Two plastic half-covers close round a robot's column, and something has to hold their edges to the aluminium spine inside. There are four such places on a robot, so 600 a year.

Take x from the column's middle, y from the seam between the covers, z from the bracket's mid-height. The spine's side is flat at x = 86, with M4 threads at y = 7, z = ±12. The covers' inner faces are at x = 114 on the seam and fall away by 3° to both sides of it. Each cover has a hole for an M3 countersunk screw 14 mm from the seam, square to its face.

The covers come off now and then for service. Somebody may lean on them with 200 N.

The outer face is a shallow ridge, two planes at 3°, with screw holes square to each. In metal that means tilted set-ups for a lightly loaded piece. Sintered nylon gives the ridge directly, and dyeing it black is finish enough.

The bracket is a T. A foot 6 mm thick lies on the spine, 42 mm wide and 38 mm high, with two M4 clearance holes. A block 12 mm high reaches from it to the covers and supports both edges for 21 mm either side of the seam. The M4 heads sit above and below that block, where a key reaches them straight from outside.

The cover screws would wear out threads in nylon, so each gets an M3 insert, melted into a 4 mm hole 7 mm deep.

200 N on 12 × 42 mm is 0.4 MPa. The block is as high as it is to leave wall round the inserts, 4 mm each side.

The model, in CadQuery:

```python
"""Cover bracket."""

import math
import cadquery as cq

CLEARANCE = {4: 4.5}
INSERT_LENGTH = {3: 5}
COLUMN_W = 234
COLUMN_Y = 140
DRAFT = 3
FORMED_WALL = 3
SPINE_HALF = 86
SIDE_HOLE_Y, BRACKET_PITCH, COVER_SCREW_Y = 147, 12, 14


def sin(angle):
    return math.sin(math.radians(angle))


def cos(angle):
    return math.cos(math.radians(angle))


def tan(angle):
    return math.tan(math.radians(angle))


def insert_hole(m):
    """The blind hole for a melted-in insert, square to the drafted face at +y."""
    r, depth = (m + 1) / 2, INSERT_LENGTH[m] + 2
    at = (
        COLUMN_W / 2 - COVER_SCREW_Y * tan(DRAFT) - FORMED_WALL * cos(DRAFT),
        COVER_SCREW_Y - FORMED_WALL * sin(DRAFT),
        0,
    )
    # local y runs into the material
    plane = cq.Plane(origin=at, xDir=(0, 0, 1), normal=(sin(DRAFT), -cos(DRAFT), 0))
    return (
        cq.Workplane(plane)
        .polyline([(0, -0.5), (r, -0.5), (r, depth), (0, depth + r * tan(31))])
        .close()
        .revolve(360, (0, 0, 0), (0, 1, 0))
    )


def make_cover_bracket():
    ridge, half = COLUMN_W / 2 - FORMED_WALL / cos(DRAFT), COVER_SCREW_Y + 7
    body = (
        cq.Workplane("XY")
        .polyline([
            (SPINE_HALF, -half),
            (ridge - half * tan(DRAFT), -half),
            (ridge, 0),
            (ridge - half * tan(DRAFT), half),
            (SPINE_HALF, half),
        ])
        .close()
        .extrude(6, both=True)
    )
    flange = (
        cq.Workplane("YZ", origin=(SPINE_HALF, 0, 0))
        .rect(2 * half, 2 * (BRACKET_PITCH + 7))
        .extrude(6)
    )
    screw_y = SIDE_HOLE_Y - COLUMN_Y
    screws = (
        cq.Workplane("YZ", origin=(SPINE_HALF, 0, 0))
        .pushPoints([(screw_y, BRACKET_PITCH), (screw_y, -BRACKET_PITCH)])
        .circle(CLEARANCE[4] / 2)
        .extrude(6)
    )
    bore = insert_hole(3)
    return body.union(flange).cut(screws).cut(bore).cut(bore.mirror("XZ"))


result = make_cover_bracket()
```
